Design the metal centre of a plastic track wheel: it joins the wheel to two ball bearings on a fixed axle. The wheel is taken off for belt changes and works in wet mud. Volume: 40 a year.

Measured outward from the inner face of the wheel's rim:
- the wheel has a recess 50.6 mm wide and 7 mm deep, then a 32.3 mm bore to its end at 41.5 mm;
- six pilot holes for 3.5 mm tapping screws start at the recess's floor, at 20.4 mm radius, the first at 30°;
- the bearings are 15 × 24 × 5 mm; the axle holds their inner rings from 1 to 6 mm and from 25 to 30 mm;
- a retaining ring on the axle, just beyond 30 mm, is fitted from outside;
- a cap with an M26 × 1 thread, 8 mm long, closes the outer end and seats at 42 mm;
- the axle's holder ends at 0.5 mm.

The wheel load is 900 N at 22 mm, or 300 N at 58 mm.

Bearings pressed straight into plastic would work loose, so a turned 6061-T6 sleeve holds them and spreads the load into the wheel.

The sleeve is 32 mm outside and runs from 1 to 42 mm, 0.5 mm past the wheel's bore, so the cap seats on metal. A flange of 49 × 3.5 mm seats on the recess's floor, with six 3.8 mm holes for the screws. They go in from the hull side, out of the way of the cap.

The two bearing seats are 23.99 mm, a light press. A 22 mm bore between them leaves a shoulder for each outer ring. The bearing centres are 24 mm apart and the 900 N falls between them: 694 N on the outer one, 206 N on the inner. The 300 N falls outside them: 681 N on the outer one, and 381 N the other way on the inner, which is the inner one's worst.

Beyond the outer seat the bore opens to 25 mm, so bearing and retaining ring pass through. Its last 9 mm are threaded M26 × 1, 1 mm more than the cap needs.

The part in FreeCAD (millimetres):

```python
"""Idler carrier. Z points outward, and the inner face of the wheel's rim is at Z = 145; sizes named _X are places along Z."""

from math import cos, radians, sin

import FreeCAD as App
import Part
from FreeCAD import Vector

HUB_FACE_X = 187
CARRIER_D, CARRIER_FLANGE_D, CARRIER_FLANGE_X, CARRIER_FLANGE_T = 32, 49, 148.5, 3.5
WHEEL_SCREWS = 6
WHEEL_SCREW_R = 20.4
IDLER_BEARING = (15, 17.9, 24, 5)
IDLER_SEAT_D = IDLER_BEARING[2] - 0.01
IDLER_BEARINGS_X = (146, 170)
CAP_THREAD = 26
CAP_SPIGOT = 8
EDGE = 0.4  # lead-in chamfer


def polar(r, angle, centre=(0, 0)):
    return centre[0] + r * cos(radians(angle)), centre[1] + r * sin(radians(angle))


def ring_of(r, count, start=0, centre=(0, 0)):
    return [polar(r, start + 360 * k / count, centre) for k in range(count)]


def stepped(start, steps, bore=False):
    """The (diameter, z) line of a turned outside or bore from its (diameter, end) steps, with its corners chamfered."""
    way, line = -1 if bore else 1, []
    for k, (d, end) in enumerate(steps):
        begin = steps[k - 1][1] if k else start
        drops = [way * (d - steps[j][0]) if 0 <= j < len(steps) else d for j in (k - 1, k + 1)]
        broken = [drop >= 1.9 and end - begin >= 1.9 for drop in drops]
        line += [(d - way * 2 * EDGE, begin), (d, begin + EDGE)] if broken[0] else [(d, begin)]
        if 0.1 < drops[1] < 0.5:  # a taper for small steps; this part has none, so its bearing seats don't get it
            line += [(d, end - 1)]
        else:
            line += [(d, end - EDGE), (d - way * 2 * EDGE, end)] if broken[1] else [(d, end)]
    return line


def half_section(outside, inside):
    """The face that a turned piece is revolved from."""
    points = [Vector(d / 2, 0, z) for d, z in outside + inside[::-1]]
    return Part.Face(Part.makePolygon(points + points[:1]))


def carrier_outside(start):
    return stepped(start, [(CARRIER_D, CARRIER_FLANGE_X), (CARRIER_FLANGE_D, CARRIER_FLANGE_X + CARRIER_FLANGE_T), (CARRIER_D, HUB_FACE_X)])


CARRIER_HOLES, CARRIER_HOLE_D = ring_of(WHEEL_SCREW_R, WHEEL_SCREWS, 30), 3.8
STUB_CLIP_X = IDLER_BEARINGS_X[1] + IDLER_BEARING[3]
IDLER_CARRIER_OUTSIDE = carrier_outside(IDLER_BEARINGS_X[0])
CAP_TAP = CAP_SPIGOT + 1
IDLER_CARRIER_INSIDE = stepped(IDLER_BEARINGS_X[0], [(IDLER_SEAT_D, IDLER_BEARINGS_X[0] + IDLER_BEARING[3]), (22, IDLER_BEARINGS_X[1]),
                                                     (IDLER_SEAT_D, STUB_CLIP_X + 0.5), (CAP_THREAD - 1, HUB_FACE_X)], bore=True)

carrier = half_section(IDLER_CARRIER_OUTSIDE, IDLER_CARRIER_INSIDE).revolve(Vector(0, 0, 0), Vector(0, 0, 1), 360)
carrier = carrier.cut(Part.makeCylinder(CAP_THREAD / 2, CAP_TAP, Vector(0, 0, HUB_FACE_X - CAP_TAP)))
for x, y in CARRIER_HOLES:
    carrier = carrier.cut(Part.makeCylinder(CARRIER_HOLE_D / 2, CARRIER_FLANGE_T, Vector(x, y, CARRIER_FLANGE_X)))

result = carrier
Part.show(result)
```
